To turn a loaded platform on a transport vehicle, a gear motor drives a ring gear of module 2, 100 teeth and 20° pressure angle, 120 mm from the motor's axis, and this gear joins the two. Taking the top of the plate that the motor shaft comes up through as datum, the ring's teeth lie from 23 to 39 mm up, and the 14 mm shaft runs from a shoulder at 9 mm to its end at 38 mm, with a 5 mm key from 11 to 36 mm. The platform needs 100 N m, 200 at peaks, at up to 45° a second in both directions; a cover leaves a radius of 31 mm and a height of 41 mm, and we build 50 a year.

The centre distance fixes the teeth: 120 mm at module 2 makes 120 teeth in all, so 20 here and a ratio of 5. The peak of 200 N m becomes 40 N m on this shaft, or 2,000 N at the pitch circle.

Over a 16 mm face that bends a tooth with about 2,000 / (16 x 2 x 0.32) = 195 MPa, which C45 bears without hardening. Its flanks do not: steel on steel, they press with about 190 x 2.5 x √(2,000 / (16 x 40) x 6 / 5) = 920 MPa at the peak and 650 MPa at 100 N m, and unhardened C45 endures about 550. So the teeth must be induction-hardened to 50 to 55 HRC, which endures about 1,100 MPa. The ring's teeth bear the same pressure and need the same. The teeth are thinned by 0.15 mm for backlash. The gear is turned, hobbed, broached, induction-hardened on its teeth and blackened.

The teeth sit well above the shaft's shoulder, so a hub 32 mm across and 13 mm long reaches down toward it. It lets the whole 25 mm key work: 40 N m at 7 mm radius is 5.7 kN, or about 100 MPa on the keyway's flank.

The hub stops 1 mm above the shoulder. An M5 set screw opposite the keyway holds the height, so the teeth can be lined up with the ring.

The part in CadQuery (millimetres):

```python
"""Pinion. z runs up from the underside of the teeth, 23 mm above the top of the plate."""

import math
import cadquery as cq

MODULE = 2
PINION_TEETH = 20
GEAR_W = 16
PINION_HUB = 13
BACKLASH = 0.15

PINION_BORE, PINION_KEY, PINION_HUB_D = 14, 5, 32  # keyway: DIN 6885
PINION_TAP, PINION_TAP_DEPTH = 5, 10


def gear_outline(teeth):
    """Involute teeth of 20 degrees, with a tooth on +x."""
    pitch = MODULE * teeth / 2
    base, root, tip = pitch * math.cos(math.radians(20)), pitch - 1.25 * MODULE, pitch + MODULE
    radii = [base + (tip - base) * k / 4 for k in range(5)]

    def involute(r):
        return math.tan(math.acos(base / r)) - math.acos(base / r)

    def half(r):
        return (math.pi * MODULE / 2 - BACKLASH) / (2 * pitch) + involute(pitch) - involute(max(r, base))

    def point(r, tooth, side):
        angle = 2 * math.pi * tooth / teeth + side * half(r)
        return (r * math.cos(angle), r * math.sin(angle))

    outline = cq.Workplane("XY").moveTo(*point(root, -1, 1))
    for k in range(teeth):
        outline = (
            outline.lineTo(*point(root, k, -1))
            .lineTo(*point(base, k, -1))
            .spline([point(r, k, -1) for r in radii[1:]], includeCurrent=True)
            .lineTo(*point(tip, k, 1))
            .spline([point(r, k, 1) for r in radii[-2::-1]], includeCurrent=True)
            .lineTo(*point(root, k, 1))
        )
    return outline.close()


hub = cq.Workplane("XY").circle(PINION_HUB_D / 2).extrude(-PINION_HUB)
bore = cq.Workplane("XY", origin=(0, 0, -PINION_HUB)).circle(PINION_BORE / 2).extrude(PINION_HUB + GEAR_W)
keyway = cq.Workplane("XY", origin=(0, 0, -PINION_HUB)).box(
    PINION_BORE / 2 + 2.3, PINION_KEY, PINION_HUB + GEAR_W, centered=(False, True, False)
)
tapped_hole = (
    cq.Workplane("YZ", origin=(-PINION_HUB_D / 2, 0, -PINION_HUB / 2))
    .circle(PINION_TAP / 2)
    .extrude(PINION_TAP_DEPTH)
)

result = (
    gear_outline(PINION_TEETH)
    .extrude(GEAR_W)
    .union(hub)
    .cut(bore)
    .cut(keyway)
    .cut(tapped_hole)
)
```
